Chains beside the rollers of a pallet shuttle's deck need a cover from below and from the inside, up to a height of 591 mm, where an upper hood takes over. The hood's end walls close both ends down to 516 mm; they stand 1776 mm apart inside, with the sixth roller midway. Heights are from the floor and distances from the car's centreline. The eleven roller axes are at 600 mm, 165.1 mm apart, with tubes 63.5 mm across that are lowered in from above after this part is fitted. The chains reach down to 557 mm. The deck beam's inner face is at 604 mm; its flange lies below, with its top at 490 mm and bolt heads up to 498 mm, 567 mm out. Pallet guides turn up to 533 mm out. Between the fifth and sixth rollers a drive chain leaves downward, 199 mm wide at a height of 516 mm. Forty are made yearly, for indoor use.

A tray suits this place: it catches chain grease and lets the rollers come in from above. I laser-cut it from 1.9 mm sheet, fold it twice and powder coat it.

The inner face stands 543 mm out, 10 mm behind the pallet guides, and ends at 590 mm. Each roller lies in an open, rounded cut-out of 72 mm diameter, with about 4 mm around the tube. The floor, at 516 mm, leaves 40 mm under the chains for sag and passes 18 mm above the bolt heads.

At the back a lip folds down to 496 mm and lies against the beam. It has four M6 clinch nuts, so the screws go in from outside the beam, where a driver has room. A 230 mm wide opening in floor and lip lets the drive chain through with about 15 mm on each side.

The model, in FreeCAD:

```python
"""Lower guard."""

import FreeCAD as App
import Part
from FreeCAD import Vector

T2 = 1.9
BEND_R = {T2: T2}  # inside
CLINCH_HOLE = {6: 8.7}
ROLLERS, ROLLER_PITCH, ROLLER_Z = 11, 165.1, 600
ROLLER_XS = [(k - ROLLERS // 2) * ROLLER_PITCH for k in range(ROLLERS)]
DECK_X = 890
DECK_IN = 604
GUARD_Y = 543
GUARD_SEAM_Z = 591
GUARD_BOTTOM = 516
GUARD_HOLE_D = 72
LOWER_SCREW_XS = [ROLLER_PITCH * k for k in (-4.5, -2.5, 2.5, 4.5)]
LOWER_SCREW_Z = 505
LOWER_LIP_Z = 496
CHAIN_WAY_W = 230
DRIVEN_ROLLER = 4
DRIVE_X = ROLLER_XS[DRIVEN_ROLLER] + ROLLER_PITCH / 2


def round_bends(shape, corners, radius):
    """Fillet the edges along x that pass through corners (y, z)."""
    edges = [e for e in shape.Edges
             if any((e.CenterOfMass - Vector(0, y, z)).Length < 0.01 for y, z in corners)]
    return shape.makeFillet(radius, edges)


def holes(places, d, span):
    """Cylinders along y over span, at places (x, z)."""
    return [Part.makeCylinder(d / 2, span[1] - span[0], Vector(x, span[0], z), Vector(0, 1, 0))
            for x, z in places]


half = DECK_X - 2 * T2
section = [
    (GUARD_Y, GUARD_SEAM_Z - 1),
    (GUARD_Y, GUARD_BOTTOM),
    (DECK_IN - T2, GUARD_BOTTOM),
    (DECK_IN - T2, LOWER_LIP_Z),
    (DECK_IN, LOWER_LIP_Z),
    (DECK_IN, GUARD_BOTTOM + T2),
    (GUARD_Y + T2, GUARD_BOTTOM + T2),
    (GUARD_Y + T2, GUARD_SEAM_Z - 1),
]
profile = Part.makePolygon([Vector(-half, y, z) for y, z in section + section[:1]])
guard = Part.Face(profile).extrude(Vector(2 * half, 0, 0))

inside = [(GUARD_Y + T2, GUARD_BOTTOM + T2), (DECK_IN - T2, GUARD_BOTTOM)]
outside = [(GUARD_Y, GUARD_BOTTOM), (DECK_IN, GUARD_BOTTOM + T2)]
guard = round_bends(guard, inside, BEND_R[T2])
guard = round_bends(guard, outside, BEND_R[T2] + T2)

chain_way = Part.makeBox(
    CHAIN_WAY_W, DECK_IN - GUARD_Y - 22, GUARD_BOTTOM + T2 - LOWER_LIP_Z,
    Vector(DRIVE_X - CHAIN_WAY_W / 2, GUARD_Y + 22, LOWER_LIP_Z))

guard = guard.cut(holes([(x, ROLLER_Z) for x in ROLLER_XS], GUARD_HOLE_D, (GUARD_Y, GUARD_Y + T2)))
guard = guard.cut(chain_way)
guard = guard.cut(holes([(x, LOWER_SCREW_Z) for x in LOWER_SCREW_XS], CLINCH_HOLE[6], (DECK_IN - T2, DECK_IN)))

result = guard.removeSplitter()
Part.show(result)
```
